A 16 kg laboratory reactor stands on a frame anchored to concrete, and we need the frame's floor member, two to a reactor and 40 a year. Measured from the middle of its length, it takes levelling feet 300 mm to the front and to the back, each on an M8 stud that reaches 31 mm up from the underside and turns in a blind rivet nut for an 11 mm hole; a 50 mm square aluminium beam butts against its inner side 100 mm behind the middle. A diagonal 150 N shove at 1.4 m height puts up to 290 N on one front foot, the whole reactor must stay under 20 kg and within 750 x 750 mm of floor, and our shop saws, drills and TIG welds.

Two feet 600 mm apart and a beam between them need only a straight member, so this is 6063-T6 square tube, sawn to length and drilled. At 50 mm it is as high as the beam, whose sawn end can be welded to it all round, and its hollow takes the studs.

The worst bending is at the beam: 290 N x 400 mm on 4,570 mm³ gives 25 MPa, against about 65 MPa for welded 6063. A 1.5 mm wall is therefore enough. The rail weighs 291 mm² x 640 mm x 2.7 g/cm³ = 0.50 kg, and a 2 mm wall would add 0.16 kg to each.

The 11 mm holes go through the lower wall only, since a blind rivet nut is set from outside. The length of 640 mm leaves 20 mm beyond each foot's centre, so plugs can close the ends without touching the nuts.

CAD program (build123d, mm):

```python
"""Side rail. Its underside, +y, takes the feet's rivet nuts."""

from types import SimpleNamespace as Sizes
from build123d import *

FRAME_TUBE, FRAME_WALL, RAIL_WALL = 50, 2, 1.5
RAIL_LENGTH = 640
RIVET_NUT = Sizes(d=11, length=16, flange=15, flange_t=1.5)
FOOT_Y = 300


def frame_tube(length, wall=FRAME_WALL):
    """Along z, about its middle."""
    with BuildPart() as tube:
        with BuildSketch():
            RectangleRounded(FRAME_TUBE, FRAME_TUBE, wall)
            Rectangle(FRAME_TUBE - 2 * wall, FRAME_TUBE - 2 * wall, mode=Mode.SUBTRACT)
        extrude(amount=length / 2, both=True)
    return tube.part


with BuildPart() as rail:
    add(frame_tube(RAIL_LENGTH, RAIL_WALL))
    with BuildSketch(Plane.XZ):
        with GridLocations(0, 2 * FOOT_Y, 1, 2):
            Circle(RIVET_NUT.d / 2)
    extrude(amount=-FRAME_TUBE, mode=Mode.SUBTRACT)

result = rail.part
```
